Wet clay crumbs fall through a slatted bed on to the guide rods below, and this cover, 20 a year, keeps them off the stretch between two bush blocks. The rod is 30 mm thick; three flat crossbars of the same welded steel carriage pass over it, their undersides 29 mm above its axis, and the blocks, 60 mm square about the axis and let into seats milled 1 mm deep in the outer crossbars, have their inner faces 632 mm apart, with the outer crossbars reaching 20 mm inward from those faces. Cover and blocks travel together along the fixed rod, and a sheet cover lies 53 mm below the axis.

Crumbs come from above, so the cover can be an open channel turned upside down over the rod. Whatever gets in falls out again. I saw it from S235 channel, 60 x 60 mm with 5 mm walls, and weld its back under the three crossbars.

Inside, the rod has 9 mm above it and 10 mm to each side, enough for the pull of the welds. The legs end 31 mm below the axis, past the rod's underside and 22 mm above the sheet cover.

The length is 628 mm. That leaves 2 mm at each block, so the blocks can be fitted and lined up without touching the guard, while the outer crossbars still overlap it by 18 mm for welding. No holes or bends are needed.

The part in CadQuery (millimetres):

```python
"""Rod guard, drawn with its length along z; on the carriage +y points down, and the rod's axis lies at x = 0, y = 29."""

import cadquery as cq

BUSH_BLOCKS = (-42, 630)
BUSH_BLOCK = 60
BUSH_BLOCK_L = 40


def channel(width, height, wall):
    """Its back lies on y = 0, and its legs point to +y."""
    half = width / 2
    return (
        cq.Workplane("XY")
        .polyline([
            (-half, 0), (half, 0), (half, height), (half - wall, height),
            (half - wall, wall), (wall - half, wall), (wall - half, height), (-half, height),
        ])
        .close()
    )


ROD_GUARD_L, ROD_GUARD_T = BUSH_BLOCKS[1] - BUSH_BLOCKS[0] - BUSH_BLOCK_L - 4, 5

guard = channel(BUSH_BLOCK, BUSH_BLOCK, ROD_GUARD_T).extrude(ROD_GUARD_L / 2, both=True)

result = guard
```
